Design the moving core of a DC solenoid that throws a transfer switch 6,000 times in its life: it slides in a tube of 21 mm bore and pulls a link 2.5 mm thick, whose 11 mm eye turns on a hardened 5 × 18 mm pin and swings 29° each way. Measured from that pin at rest, toward the fixed core, the tube starts at −6.1 mm, the yoke's plate surrounds it from 8.4 to 11.4 mm, a return spring 14.5 mm across needs its seat at 24 mm, and the fixed core's face is at 51.9 mm. The stroke is 10.9 mm, the starting pull an estimated 555 N against 145 N of spring, and 3,000 are needed a year.

The plunger carries magnetic flux and only a few hundred newtons of pull, so it is soft free-cutting steel, turned and zinc plated. At 20.7 mm it has 0.15 mm of play all round in the tube.

It ends 40 mm behind the pin, which leaves 51.9 − 40 − 10.9 = 1.0 mm to the fixed core at full stroke. In front it runs 6 mm past the pin, for 46 mm in all. The pin therefore lies inside the tube even at rest, and the link's sideways push, (555 − 145) × tan 29° = 230 N, acts within the guided length.

A slot 3 mm wide and 13 mm deep, open at both sides, lets the link swing. The spring sits in a 15 mm pocket only 16 mm deep. Between slot and pocket 17 mm stay solid, and at rest the yoke's plate faces this part. Flux enters there when the air gap is widest and the pull is needed most.

The pin's hole is reamed to 4.98 mm, so the pin is held by its press fit.

CAD program (FreeCAD, mm):

```python
"""Plunger. Its front end lies on z = 0 and the pin's axis, the brief's datum, at z = 6; +z points toward the fixed core."""

import FreeCAD as App
import Part
from FreeCAD import Vector

END_PLAY = 0.5
CHAMFER = 0.5
DOWEL_PRESS = 0.02
SMALL_PIN_D = 5
TUBE_D = 22
PLUNGER_D, PLUNGER_NOSE, PLUNGER_L, PLUNGER_SLOT, PLUNGER_POCKET = 20.7, 6, 46, 13, 16
POCKET_D = 15
LINK_T = 2.5

plunger = Part.makeCylinder(PLUNGER_D / 2, PLUNGER_L)
plunger = plunger.makeChamfer(CHAMFER, [e for e in plunger.Edges if isinstance(e.Curve, Part.Circle)])

pocket = Part.makeCylinder(POCKET_D / 2, PLUNGER_POCKET, Vector(0, 0, PLUNGER_L - PLUNGER_POCKET))

slot_w = LINK_T + END_PLAY
slot = Part.makeBox(slot_w, TUBE_D, PLUNGER_SLOT, Vector(-slot_w / 2, -TUBE_D / 2, 0))

pin_hole = Part.makeCylinder(
    (SMALL_PIN_D - DOWEL_PRESS) / 2, 2 * TUBE_D, Vector(-TUBE_D, 0, PLUNGER_NOSE), Vector(1, 0, 0)
)

plunger = plunger.cut(pocket).cut(slot).cut(pin_hole)

result = plunger
Part.show(result)
```
